Design the rear closure of a robot's spring balancer, a greased iron cylinder of 282 mm bore. The cylinder ends in a flat flange 330 mm across, with eight M10 threads on a circle of 306, the first 22.5° from the plane of the lifting eye. For service, a tool screwed in on the axis with an M16 × 1.5 thread pushes the piston rod forward against the springs, with up to 13 kN. When the rod is unpinned and the tool is out, the springs press the piston against this closure with about 12 kN. In use a plug with the same thread, 10 mm long, shuts that opening. Grease must stay in, and splashed water out. 400 are needed each year.

In daily use this is only a lid; the service tool sets its thickness. It pushes with 13 kN at the middle of a plate held on a 306 mm circle. For a simply supported disc of 15 mm with a free 16 mm hole that gives about 230 MPa at the hole's edge, just under the yield of 235 for S235; the screwed rim and the tool in the thread lower it. A 10 mm plate would see about 500 MPa and dish.

The 15 mm also hold the M16 × 1.5 thread directly, longer than the plug, with no welded boss. The disc is 330 mm across, flush with the flange, and has eight plain holes for the M10 screws.

Both faces stay flat, so the shape is a laser-cut disc with its holes drilled in a jig. Liquid sealant on the flange needs no groove. The plate is painted against the splashes.

With the rod unpinned, the plate's eight screws hold back the springs, which still push with about 10 kN when the last of the 15 mm of thread lets go, and would throw the plate at whoever undoes them. So it carries a lasting label on its outer face, midway between the opening and the screws: a warning triangle and "Compressed springs. Undo these screws only in a press." The label is printed polyester under a clear film, and is stuck on the cured paint before the plate meets any grease.

The part in CadQuery (millimetres):

```python
"""Rear plate. z runs forward along the cylinder's axis, with the flange's face at z = -175; the lifting eye lies in the plane of x and z."""

import cadquery as cq

CLEAR = {10: 11}

CAN_FLANGE_R = 165
CAN_REAR = -175
REAR_PLATE_T = 15
REAR_BOLTS = cq.Workplane("XY", origin=(0, 0, CAN_REAR)).polarArray(306 / 2, 22.5, 360, 8)      # they may be holding the springs, as a label on the outer face warns
REAR_PORT = cq.Workplane("XY", origin=(0, 0, CAN_REAR))      # plugged; the unloading tool pushes the rod through it

result = (
    cq.Workplane("XY", origin=(0, 0, CAN_REAR))
    .circle(CAN_FLANGE_R)
    .extrude(-REAR_PLATE_T)
    .cut(REAR_BOLTS.circle(CLEAR[10] / 2).extrude(-REAR_PLATE_T))
    .cut(REAR_PORT.circle(16 / 2).extrude(-REAR_PLATE_T))
)
```
